Under the carriage plate of a pipe cutter, a coil spring presses the feed pinion into its rack. The spring needs something fixed to push against, and that is this part.

The datum is the plate's underside. An M8 screw 80 mm long runs parallel to the plate, with its axis 25 mm below it. The screw carries a nut and washer that set the spring's compression. Your part must hold the screw against the spring, which pushes it back toward its head. Between the head's seat and the adjusting nut there are 18 mm.

The spring gives 230 N as set and up to 280 N at the end of its swing. The carriage plate is S235 and is painted after everything is joined to it. One per machine, 60 a year.

The spring pushes the screw toward its head, so the head can't take the force and the thread must. A 12.7 mm thick block gives M8 ten turns, far more than 280 N needs, and leaves about 5 mm before the adjusting nut.

The block is sawn from S235 bright bar, 25.4 mm wide, and welded to the plate. The force acts 25 mm below the weld, so the root sees 280 x 25 = 7,000 N mm. A section of 25.4 x 12.7 mm has a modulus of 683 mm³, which gives about 10 MPa.

It hangs down 39 mm, which leaves 10 mm of metal below the thread. The only machining is one hole, drilled in a jig and tapped.

CAD program (build123d, mm):

```python
"""Spring abutment."""

from build123d import *

X, Y, Z = Vector(1, 0, 0), Vector(0, 1, 0), Vector(0, 0, 1)
BAR13 = 12.7
BAR25 = 25.4
SPRING_DROP = 25


def at(point, way=Z, x=None):
    """A place whose z axis points along way."""
    return Location(Plane(point, x_dir=x or (Y if abs(way.X) > 0.5 else X), z_dir=way))


def block(xs, ys, zs, mode=Mode.ADD):
    """A box between limits; a single number is a width about zero."""
    spans = [sorted(v) if isinstance(v, tuple) else (-v / 2, v / 2) for v in (xs, ys, zs)]
    with Locations(tuple(low for low, _ in spans)):
        Box(*(high - low for low, high in spans), align=Align.MIN, mode=mode)


def bosses(d, points, way, length, mode=Mode.ADD):
    with Locations(*[at(p, way) for p in points]):
        Cylinder(d / 2, length, align=(Align.CENTER, Align.CENTER, Align.MIN), mode=mode)


def holes(d, points, way, depth):
    bosses(d, points, way, depth, Mode.SUBTRACT)


with BuildPart() as abutment:
    block((0, BAR13), BAR25, (-SPRING_DROP - 14, 0))
    holes(8, [(0, 0, -SPRING_DROP)], X, BAR13)

result = abutment.part
```
